In a guitar switch this spring carries one contact of a normally closed pair and brings the signal to the output wire. Measure from the centre of the clamped pack and its mid-plane. The spring is held between spacers 10.2 mm wide and 17.8 mm high, its inner face 2.1 mm from the mid-plane, on two 4.4 mm sleeves 4.6 mm above and below the centre. The opposing contact meets it 21 mm along, with its face 2.1 mm from the mid-plane. The contact is a rivet 1 mm high on a 1.2 mm shank. It must press with at least 0.2 N and follow the other for 0.25 mm when that lifts away. The lever's foot begins 24.5 mm along. At the other end, the output wire also joins a mirrored spring, level with the upper sleeve. Life is 20,000 operations; 200,000 are needed yearly.

A soft spring is wanted, since the force must come from only 0.25 mm of movement without being sensitive to it. Phosphor bronze strip, 0.3 mm thick, is stamped and nickel plated.

The blade starts 6.6 mm wide and tapers to 2.8 mm, as the bending moment falls toward the contact. Its stiffness there is about 1.05 N/mm, so 0.25 mm gives 0.26 N. Plain bending at the clamp is only about 42 MPa, far from fatigue.

A 3.9° bend toward the mid-plane makes room for the two contacts, which together are 2 mm high. That is the free blade; in the closed switch the other contact presses it on to about 5°. A spring made at 5° would miss the need: its contact's face would stand 2.06 mm from the mid-plane, just short of the other, with no force and no follow. The 3.9° bend puts the face at 2.36 mm, 0.26 mm past the other's, for 0.27 N. As 0.1° moves the contact by 0.03 mm, the follow is checked and trimmed in the finished switch. The blade ends about 1.5 mm short of the lever's foot. A 1.3 mm hole takes the rivet, whose shank swells to fill it.

The solder lug is 4 mm wide with a 2.1 mm eye. It bends 15.5° inward and its end reaches the mid-plane, where it meets the mirrored lug, so one wire serves both. The 4.5 mm holes clear the sleeves.

CAD program (OpenSCAD, mm):

```openscad
/*
Front inner leaf, drawn free, as it is made; the closed switch presses the blade on from 3.9° to about 5°.

The origin is the centre of the clamped root on its inner face, 2.1 mm from the pack's mid-plane.
X runs toward the contact, Y up and Z away from the mid-plane.
*/

$fn = 96;

SCREW_SPAN = 9.2;
STACK_HOLE = 4.5;
SCREWS = [[0, SCREW_SPAN / 2], [0, -SCREW_SPAN / 2]];
INNER_T = 0.3;
LEAF_BEND_R = 2;
CORNER_R = 0.3;
// the clamped part
ROOT_W = 10;
ROOT_H = 16.2;
ROOT_R = 1;
NECK = 0.6;
BLADE_W = 6.6;
CONTACT_X = 15.3;
INNER_L = 17.3;
INNER_END_W = 2.8;
INNER_END_R = 1.2;
INNER_SET = 3.9;
LUG_W = 4;
LUG_EYE = 2.1;
INNER_LUG_L = 7.6;
INNER_LUG_ANGLE = 15.5;
CONTACT_HOLE = 1.3;
BEND_X = ROOT_W / 2 + NECK;
eye_x = INNER_LUG_L - LUG_W / 2;
eps = 0.01; // overlap of joined parts

// A downward bend at the origin, and the flat part beyond it.
module flange(width, angle) {
    translate([0, 0, -LEAF_BEND_R]) {
        rotate([90, 0, 0])
            rotate(90 - angle)
                rotate_extrude(angle = angle)
                    translate([LEAF_BEND_R, -width / 2])
                        square([INNER_T, width]);
        rotate([0, angle, 0])
            translate([0, 0, LEAF_BEND_R])
                linear_extrude(INNER_T)
                    children();
    }
}

module blade_neck() {
    translate([0, -BLADE_W / 2])
        square([BEND_X + eps, BLADE_W]);
}

module lug_neck() {
    translate([-BEND_X - eps, SCREW_SPAN / 2 - LUG_W / 2])
        square([BEND_X + eps, LUG_W]);
}

// the clamped root, with the necks that leave it
module root() {
    linear_extrude(INNER_T)
        difference() {
            offset(r = -CORNER_R) offset(delta = CORNER_R) {
                offset(r = ROOT_R) offset(delta = -ROOT_R)
                    square([ROOT_W, ROOT_H], center = true);
                blade_neck();
                lug_neck();
            }
            for (p = SCREWS)
                translate(p) circle(d = STACK_HOLE);
        }
}

module blade() {
    difference() {
        hull() {
            // square corners at the bend
            polygon([
                [-eps, -BLADE_W / 2], [0, -BLADE_W / 2], [INNER_L, 0],
                [0, BLADE_W / 2], [-eps, BLADE_W / 2]
            ]);
            // rounded corners at the tip
            offset(r = INNER_END_R) offset(delta = -INNER_END_R)
                polygon([
                    [0, -BLADE_W / 2], [INNER_L, -INNER_END_W / 2],
                    [INNER_L, INNER_END_W / 2], [0, BLADE_W / 2]
                ]);
        }
        translate([CONTACT_X, 0]) circle(d = CONTACT_HOLE);
    }
}

module lug() {
    difference() {
        union() {
            translate([-eps, -LUG_W / 2]) square([eye_x + eps, LUG_W]);
            translate([eye_x, 0]) circle(d = LUG_W);
        }
        translate([eye_x, 0]) circle(d = LUG_EYE);
    }
}

union() {
    root();
    translate([BEND_X, 0, 0])
        flange(BLADE_W, INNER_SET) blade();
    translate([-BEND_X, SCREW_SPAN / 2, 0])
        rotate(180)
            flange(LUG_W, INNER_LUG_ANGLE) lug();
}
```
